- Connects the upper universal joint of a robot's tool drive to a bought spline shaft.
- Datum: the joint's centre, z along the shaft.
- Shaft: 14.5 mm plain end, starting at z = 27, with a 5 mm cross hole at z = 35. The ball tracks begin at z = 43.
- A rubber stop ring, 24 mm outside, sits on the shaft from z = 43 and needs a flat face behind it.
- Joint: 21.9 mm cross on a 5 mm pin, 41 mm long, held by clips 18.2 mm from the centre. Flanged bushes: 7 mm outside, 5 mm long, 1 mm flange.
- The joint bends up to 38° in use. The mating yoke's ears swing through this fork and reach 19.7 mm from the joint's centre.
- Torque: 23 N m peak, reversing at every pick; no play allowed at the shaft.
- 150 pieces a year.

Reversing torque rules out a set screw, which would work loose. The shaft sits in a plain 14.5 mm bore, 16 mm deep, and a 5 mm dowel is pressed right through hub and shaft, in holes reamed 0.02 mm under size.

The hub is 26 mm across, which leaves 5.75 mm of wall for the dowel to bear on. At 23 N m each side carries 23 / 0.02 = 1,150 N, or 40 MPa on the 7075. The hub ends at z = 43, where the tracks begin, and its end is the flat face for the stop ring.

The fork is 36 mm across, so the clips just clear it, with a 24 mm gap for the cross and two flanges. Its small bushes see 790 N on 5 × 6 mm, 26 MPa. The piece is turned and bored first; then the fork is milled and the ears reamed.

CAD program (CadQuery, mm):

```python
"""Spline yoke."""

import cadquery as cq

LEAD_IN = 0.5
DOWEL_GRIP = 0.02  # an undersize reamer, where an m6 dowel has to stay put
FORK_D, FORK_LENGTH, EAR_R, FORK_GAP, FORK_THROAT, FORK_FLATS, FORK_ROOT_R = 36, 24, 8, 24, 20, 27, 3
LOCK_PIN = (5, 41)
SMALL_BUSH = (LOCK_PIN[0], 7, 5, 10, 1)
SPLINE_HUB, SPLINE_PIN_AT, SPLINE_PIN_D = (26, 43), 35, 5
SPLINE_D = 14.5


def fork(hub, bush):
    """A yoke whose ears lie on the x axis; hub: the rest of its half section, from the fork's back."""
    far, r = FORK_D, FORK_ROOT_R
    blank = (
        cq.Workplane("XZ")
        .polyline([(0, -EAR_R), (FORK_D / 2, -EAR_R), (FORK_D / 2, FORK_LENGTH), *hub])
        .close()
        .revolve(360, (0, 0, 0), (0, 1, 0))
    )
    cheeks = (
        cq.Workplane("YZ")
        .moveTo(-EAR_R, 0)
        .threePointArc((0, -EAR_R), (EAR_R, 0))
        .lineTo(EAR_R, FORK_FLATS - r)
        .tangentArcPoint((r, r))
        .lineTo(far, FORK_FLATS)
        .lineTo(far, 2 * far)
        .lineTo(-far, 2 * far)
        .lineTo(-far, FORK_FLATS)
        .lineTo(-EAR_R - r, FORK_FLATS)
        .tangentArcPoint((r, -r))
        .close()
        .extrude(far, both=True)
    )
    gap = (
        cq.Workplane("XZ")
        .rect(FORK_GAP, 2 * FORK_THROAT)
        .extrude(far, both=True)
        .edges("|Y")
        .fillet(r)
    )
    ear_holes = cq.Workplane("YZ").circle(bush[1] / 2).extrude(FORK_D / 2, both=True)
    return blank.intersect(cheeks).cut(gap).cut(ear_holes)


PINNED_HUB = [(SPLINE_HUB[0] / 2, FORK_FLATS + 2), (SPLINE_HUB[0] / 2, SPLINE_HUB[1] - LEAD_IN), (SPLINE_HUB[0] / 2 - LEAD_IN, SPLINE_HUB[1]), (0, SPLINE_HUB[1])]
SPLINE_PIN_PLACE = cq.Workplane("YZ", origin=(SPLINE_HUB[0] / 2, 0, SPLINE_PIN_AT))
PIN_HOLE_D = SPLINE_PIN_D - DOWEL_GRIP

result = (
    fork(PINNED_HUB, SMALL_BUSH)
    .copyWorkplane(cq.Workplane("XY", origin=(0, 0, SPLINE_HUB[1])))
    .pushPoints([(0, 0)])
    .cskHole(SPLINE_D, SPLINE_D + 2 * LEAD_IN, 90, depth=SPLINE_HUB[1] - FORK_FLATS)
    .copyWorkplane(SPLINE_PIN_PLACE)
    .pushPoints([(0, 0)])
    .cskHole(PIN_HOLE_D, PIN_HOLE_D + 2 * LEAD_IN, 90, depth=SPLINE_HUB[0])
)
```
